This part closes the top of a pneumatic gripper and keeps its two sliding jaws down. Datum: the body's top face, z = 0, 98 × 42 mm, origin at its centre, x along the jaws, y backward.

- Six M4 countersunk screws, head 8 mm, at x 0 and ±38.1, y ±16.2.
- Two 3 mm locating pins at (−25, 16.2) and (28, −16.2).
- A 5 × 30 mm hardened pin with an air vent flat, at (0, 2.8), tip at z −26.2, guides a moving wedge. Round it, a room of 8.4 mm diameter stays free down to z −3.3.
- Each jaw carries a finger pad 15 mm wide with R5 inner corners, top at z 6.15. Its inner edge moves from |x| 23.1 to 35.8.
- Openings in the jaws, reaching |x| 21.8, must stay covered.
- Round 4 mm switches drop in at x ±10.8, y −17.4.
- An open jaw pushes up with 1230 N at |x| 49.
- Greasy, dusty; 800 a year.
- The machine's guard keeps hands from the jaws and from this part's openings.

The upward push of an open jaw settles the material. It acts 10.9 mm outside the outer screws, half on each arm beside the pad: 615 N × 10.9 mm = 6.7 N·m. At the countersink a 4.8 mm plate has about 24 mm³ of section modulus, so the stress is 280 MPa. 7075-T6 yields near 500 MPa; 6061-T6 would be at its limit. The plate is milled from flat bar and hard anodised, as steel slides under it.

The notches are 15.5 mm wide with R5 corners and start at |x| 22. They clear the closed pad by 1.1 mm and still leave the jaws' openings covered by 0.2 mm. An open jaw frees 13.8 mm of notch, enough for a fingertip, and crushes it on closing, so the gripper must run only behind the machine's guard.

The guide pin needs a long seat. A boss 8 mm across and 3 mm high uses the free room and deepens the seat to 6.8 mm, with 1 mm of skin left on top. All three pin holes are blind and reamed 0.02 mm under size. Slots 4.7 mm wide let the switches in.

The part in build123d (millimetres):

```python
"""Cover."""

import math
from build123d import *

DRILL_POINT = 140  # carbide drills
LEAD = 0.3  # lead-in at small holes, and broken edges
LENGTH = 98
DEPTH = 42
CORNER = 0.7  # chamfer on the plate's upright corners
SLOT_PITCH = 21.6
SLOT_INSET = 3.6
SLOT_XS = (-SLOT_PITCH / 2, SLOT_PITCH / 2)
AXIS_Y = 2.8  # the guide pin and its boss lie so far behind the jaws' middle
COVER_T = 4.8
NOTCH_X, NOTCH_WIDTH, NOTCH_RADIUS = 22, 15.5, 5
COVER_SLOT_WIDTH, COVER_SLOT_CHAMFER = 4.7, 0.8
SCREW_PITCH, SCREW_ROWS = 38.1, 32.4
SCREW_SINK_D = 9
SCREW_HOLE = 4.5
COVER_SCREWS = [(i * j * SCREW_PITCH, j * SCREW_ROWS / 2) for j in (-1, 1) for i in (-1, 0, 1)]
DOWEL_D = 3
COVER_DOWELS = [(-25, SCREW_ROWS / 2), (28, -SCREW_ROWS / 2)]  # uneven, so that the cover goes on one way only
DOWEL_SEAT_DEPTH = 4
GUIDE_D = 5
GUIDE_BOSS_D, GUIDE_BOSS_HEIGHT = 8, 3  # under the cover, round the pin's seat
GUIDE_PRESSED = 6.8  # the pin is pressed to the seat's floor while the cover lies on the press's table
REAMER_ROOM = 0.5  # so much of each seat in the cover stays as drilled
PIN_PRESS = 0.02
ON_FLOOR = (Align.CENTER, Align.CENTER, Align.MIN)


def point_length(d):
    return d / 2 / math.tan(math.radians(DRILL_POINT / 2))


def pilot(d):
    """The drill that goes before a reamer."""
    return round(d - 0.2, 1)


def turned(*profile):
    """A solid of revolution about z through (diameter, z) points."""
    with BuildPart() as solid:
        with BuildSketch(Plane.XZ):
            with BuildLine():
                Polyline([(d / 2, z) for d, z in profile], close=True)
            make_face()
        revolve(axis=Axis.Z)
    return solid.part


def hole(*steps, lead=0, flat=False):
    """The room of a hole that runs down from z = 0 in (diameter, depth) steps, and ends flat or in the drill's point."""
    profile, top = [(0, 0)] + [(steps[0][0] + 2 * lead, 0)] * bool(lead), lead
    for d, depth in steps:
        profile += [(d, -top), (d, -depth)]
        top = depth
    return turned(*profile, (0, -top - (0 if flat else point_length(d))))


with BuildPart() as cover:
    with BuildSketch() as plate:
        Rectangle(LENGTH, DEPTH)
        chamfer(plate.vertices(), CORNER)
        with GridLocations(LENGTH, 0, 2, 1):  # notches for the finger pads
            RectangleRounded(LENGTH - 2 * NOTCH_X, NOTCH_WIDTH, NOTCH_RADIUS, mode=Mode.SUBTRACT)
        with Locations(*[(x, -DEPTH / 2) for x in SLOT_XS]):  # the switches slide in through these
            SlotCenterToCenter(2 * SLOT_INSET, COVER_SLOT_WIDTH, rotation=90, mode=Mode.SUBTRACT)
            RegularPolygon(COVER_SLOT_WIDTH / 2 + COVER_SLOT_CHAMFER, 4, mode=Mode.SUBTRACT)
    extrude(amount=COVER_T)
    with Locations(Plane.XY.offset(COVER_T)), Locations(*COVER_SCREWS):
        CounterSinkHole(SCREW_HOLE / 2, SCREW_SINK_D / 2, counter_sink_angle=90)

    # Boss for the guide pin, and the blind seats of the three pins
    with Locations((0, AXIS_Y, -GUIDE_BOSS_HEIGHT)):
        Cylinder(GUIDE_BOSS_D / 2, GUIDE_BOSS_HEIGHT, align=ON_FLOOR)
    chamfer(cover.edges().sort_by(Axis.Z)[0], LEAD)
    for d, depth, places in ((DOWEL_D, DOWEL_SEAT_DEPTH, COVER_DOWELS), (GUIDE_D, GUIDE_PRESSED, [(0, AXIS_Y, -GUIDE_BOSS_HEIGHT)])):
        with Locations(*[Location(place, (180, 0, 0)) for place in places]):
            add(hole((d - PIN_PRESS, depth - REAMER_ROOM), (pilot(d), depth), lead=LEAD, flat=True), mode=Mode.SUBTRACT)

result = cover.part
```
